The mop discs of our cleaning robot pull off by hand for washing. Each needs a drive stem; two per robot, 100,000 a year.

Heights are from the floor with the mop down. The stem is fixed for good in the plastic disc, in a hexagonal socket from 2.5 to 9 mm up, 6.55 mm across flats at its mouth and 6.43 at its floor. Above, it plugs into the hexagonal bore of a nylon gear, which starts at 11.5 mm and narrows from 6.71 to 6.51 across flats at 22 mm. A magnet rests at 23 mm and must hold the disc up by the stem alone. The disc also floats, 1 mm down and 2.5 up, so the stem slides in the gear while it drives.

Torque is 0.15 N·m, peaking at 0.48. It's wet with dirty water most of its life.

It must be magnetic and must not rust. Common 304 stainless fails the first test and plain steel the second; ferritic 430 meets both.

Quarter-inch hexagon bar, 6.35 mm across flats, fits both holes as drawn: 0.08 mm of room at the socket's floor for glue, and 0.16 at the gear's narrow end for sliding. So the flanks need no machining. The bar is sawn to 20.5 mm, from the socket's floor to the magnet, and tumbled so that sharp edges don't scrape the nylon.

At the peak, torsion is 480 / (0.188 × 6.35³) = 10 MPa, which is nothing for steel. The size comes from the plastic around it, which needs broad flats to push on.

The sawn end is flat and meets the magnet's face directly. A groove or cross pin would add work and make the disc harder to remove.

CAD program (OpenSCAD, mm):

```openscad
// Mop stem.

$fn = 96;

STEM_TOP_Z = 23;
STEM_BOTTOM_Z = 2.5;
MOP_HEX = 6.35;

module hexagon(flats) {
    circle(r = flats / sqrt(3), $fn = 6);
}

translate([0, 0, STEM_BOTTOM_Z])
    linear_extrude(height = STEM_TOP_Z - STEM_BOTTOM_Z)
        hexagon(MOP_HEX);
```
